This is the inboard half of a walking toy's left leg; 50,000 a year, greased steel inside, indoor use. Datum: floor under the robot's middle, x to its left, y back, z up.

The other half, ABS, meets it at x 19. Its outline there is y −20.2 to 10 (the front 1.2 mm is a rib), z 18 to 133, and behind y −3 only z 30 to 116.9. It has 4.1 mm sockets at (y −11, z 98 and 116) and 2.9 mm ones at (−11, 40 and 72), open to x 28.

The leg swings 8.7° on a 3 mm rod at (−15, 125); a 3 mm ankle pin sits at (−15, 24). The gearbox's side is at x 13.6, its underside at z 111. Keep outside x 8.5.

A 0.8 mm steel plate lies from x 17.9, with 4.05 mm holes on the upper two sockets. It brings up to 1.0 N m into the leg. A link, 6.4 by 0.8 mm, runs at y 5, x 18.45, from z 24 to 125. It slides 3 mm lengthwise and must not buckle. On its outer side the other half has ribs at z 52, 74 and 96, which come to x 19.

The load arrives through the plate's two holes, 18 mm apart: 1.0 N m / 18 mm is 56 N each. In shear a 4 mm peg carries that at 56/12.6 = 4.4 MPa. The lower one also bends, for it stands on a 4.6 mm post with the plate's middle 8.1 mm above the shell's floor: alone it would see 56 × 8.1 / 9.6 = 47 MPa, past ABS's yield of about 40. Cemented into its socket it is held at both ends, over some 18 mm, and sees most at the plate, where it is only 4 mm thick: about 56 × 18 / 8 / 6.3 = 20 MPa. So the pegs can be moulded with the shell in ABS, provided that cement goes into the upper two sockets as well as on the seam. They run on into the other half's sockets, so they also align the joint before cementing. Two 2.8 mm pegs do the same lower down.

Walls are 1.4 mm, but 2.6 mm at the front beside the seam, where a rib meets the other half's. Below the gearbox the leg widens inward to x 8.8. That part stops at about z 106 at the rear, because its rounded rear corner rises to about z 110 as the leg swings, 1 mm under the gearbox. Higher up the shell ends at x 16.5, and a 6.4 mm spacer round the rod fills the distance to 0.3 mm from the gearbox.

Three ribs at z 52, 74 and 96 back the link. They are cut down to x 17.9 over a width of 7.25 mm, and the other half's ribs face them at x 19, so the link slides freely yet cannot bow. The rod holes are 3.15 mm.

CAD program (FreeCAD, mm):

```python
"""Left leg inner."""

import math

import FreeCAD as App
import Part
from FreeCAD import Vector

DRAFT = 1
CORE_DRAFT = 0.6
HIP_Z = 125
ANKLE_Z = 24
PIVOT_Y = -15
LINK_Y = 5
LEG_IN = 8.8
LEG_STEP = 16.5
LEG_SEAM = 19
LEG_FRONT, LEG_REAR, LEG_BOTTOM, LEG_TOP, LEG_WALL, LEG_RIB_H = -19, 10, 18, 133, 1.4, 1.2
LEG_TONGUE, LEG_CUT = -3, (30, 116.9)  # behind this y the leg ends at these heights, so that the link's ends stand in the open
STEP_Z = (102.7, 106.5)
PEG_Y, LINK_GUIDES = -11, (52, 74, 96)
SHIN_PEGS, SHIN_PEG_D = [(PEG_Y, 40), (PEG_Y, 72)], 2.8
PLATE_PEGS, PLATE_PEG_D = [(PEG_Y, 98), (PEG_Y, 116)], 4
PLATE_NECK = 120
ROD_D = 3
STRIP_T = 0.8
LINK_W = 6.4
BOX_HALF = 13
BOX_T = 0.6


def rect(u0, u1, v0, v1):
    return [(u0, v0), (u1, v0), (u1, v1), (u0, v1)]


def pad(start, end, shape, taper=0, r=0):
    """Extrudes a counterclockwise y-z polygon with corners of radius r along x; taper is the draft, which narrows it toward the end."""
    axis, way = Vector(1, 0, 0), Vector(end - start, 0, 0)
    shift = abs(end - start) * math.tan(math.radians(taper))
    points = [Vector(start, y, z) for y, z in shape]
    corners, sides = [], []
    for i, p in enumerate(points):
        d1 = (p - points[i - 1]).normalize()
        d2 = (points[(i + 1) % len(points)] - p).normalize()
        n1, n2 = axis.cross(d1), axis.cross(d2)  # these point into the polygon
        miter = (n1 + n2) * (1 / (1 + n1.dot(n2)))
        if r:
            turn = math.atan2(d1.cross(d2).x, d1.dot(d2))
            bend = math.copysign(r, turn)
            center = p + miter * bend
            lines = [(center - n * bend, center - n * (bend - shift) + way) for n in (n1, n2)]
            sides.append(Part.makeLine(*lines[0]).revolve(center, Vector(turn, 0, 0), math.degrees(abs(turn))))
        else:
            lines = [(p, p + miter * shift + way)]
        corners.append(lines)
    for i, lines in enumerate(corners):
        (a, b), (c, d) = corners[i - 1][-1], lines[0]
        sides.append(Part.Face(Part.makePolygon([a, c, d, b, a])))
    caps = []
    for x in (start, end):
        edges = [e for f in sides for e in f.Edges if abs(e.CenterOfMass.x - x) < 1e-5]
        caps.append(Part.Face(Part.Wire(Part.sortEdges(edges)[0])))
    skin = Part.Compound(sides + caps)
    skin.sewShape()
    shell = skin.Shells[0]
    if shell.Volume < 0:
        shell.reverse()
    return Part.Solid(shell)


def post(start, end, spots, d, taper=0):
    """Round posts or holes of diameter d at the start; taper narrows them toward the end."""
    length, way = abs(end - start), Vector(end - start, 0, 0)
    feet = [Vector(start, y, z) for y, z in spots]
    if taper:
        tip = d / 2 - length * math.tan(math.radians(taper))
        return [Part.makeCone(d / 2, tip, length, foot, way) for foot in feet]
    return [Part.makeCylinder(d / 2, length, foot, way) for foot in feet]


def leg_side(inset=0, rib=0, top=None):
    """The side profile: a tongue in front reaches on to each pivot. With a top, it ends there instead."""
    front, back, rear = LEG_FRONT + inset - rib, LEG_TONGUE - inset, LEG_REAR - inset
    ankle = [(front, LEG_BOTTOM + inset), (back, LEG_BOTTOM + inset), (back, LEG_CUT[0] + inset), (rear, LEG_CUT[0] + inset)]
    if top:
        return ankle + [(rear, top[1] - inset), (front, top[0] - inset)]
    return ankle + [(rear, LEG_CUT[1] - inset), (back, LEG_CUT[1] - inset), (back, LEG_TOP - inset), (front, LEG_TOP - inset)]


def link_guides(floor):
    """Ribs from a half's floor to the seam, which keep the link from buckling."""
    return [pad(floor, LEG_SEAM, rect(LINK_Y - LINK_W / 2 - 2.4, LEG_REAR - 1, z - 0.7, z + 0.7), CORE_DRAFT) for z in LINK_GUIDES]


PLATE_X = LEG_STEP + LEG_WALL
LEG_PIVOTS, LEG_HUB_D = [(PIVOT_Y, HIP_Z), (PIVOT_Y, ANKLE_Z)], 6.4
LEG_PEGS = (SHIN_PEGS, SHIN_PEG_D), (PLATE_PEGS, PLATE_PEG_D)
LEG_SLITS = [rect(LEG_FRONT - 3, LEG_TONGUE + 1, PLATE_NECK - 0.5, LEG_TOP + 2), rect(LINK_Y - LINK_W / 2 - 0.4, LINK_Y + LINK_W / 2 + 0.45, LEG_CUT[0] - 1, LEG_CUT[1] + 1)]


def make_left_leg_inner():
    floor = LEG_IN + LEG_WALL
    half = pad(LEG_STEP, LEG_IN, leg_side(0.1, top=STEP_Z), DRAFT, 1.5)
    half = half.makeFillet(1, [e for e in half.Edges if abs(e.CenterOfMass.x - LEG_IN) < 1e-5])
    half = half.fuse(pad(LEG_SEAM, LEG_STEP, leg_side(rib=LEG_RIB_H), DRAFT, 1.2))
    half = half.fuse(post(LEG_STEP, BOX_HALF + BOX_T + 0.3, LEG_PIVOTS[:1], LEG_HUB_D, DRAFT))  # spacer to the gearbox
    half = half.removeSplitter()
    half = half.cut(pad(LEG_SEAM, PLATE_X, leg_side(LEG_WALL), DRAFT, 0.6))
    half = half.cut(pad(PLATE_X, floor, leg_side(LEG_WALL + 0.1, top=STEP_Z), DRAFT, 0.6))
    half = half.fuse(link_guides(floor)).removeSplitter()
    for slit in LEG_SLITS:
        (y0, z0), (y1, z1) = slit[0], slit[2]
        half = half.cut(Part.makeBox(LEG_SEAM - PLATE_X, y1 - y0, z1 - z0, Vector(PLATE_X, y0, z0)))
    half = half.removeSplitter()
    posts = post(floor, PLATE_X + STRIP_T + 0.1, SHIN_PEGS, SHIN_PEG_D + 1, DRAFT)
    posts += post(floor, PLATE_X, PLATE_PEGS[:1], PLATE_PEG_D + 0.6, CORE_DRAFT)
    half = half.fuse(posts).removeSplitter()
    for pegs, d in LEG_PEGS:
        half = half.fuse(post(PLATE_X, LEG_SEAM + 4, pegs, d, CORE_DRAFT))
    half = half.fuse(post(floor, floor + 1.6, LEG_PIVOTS[1:], LEG_HUB_D, DRAFT))
    half = half.cut(post(LEG_IN, LEG_SEAM, LEG_PIVOTS, ROD_D + 0.15))
    return half.removeSplitter()


result = make_left_leg_inner()
Part.show(result)
```
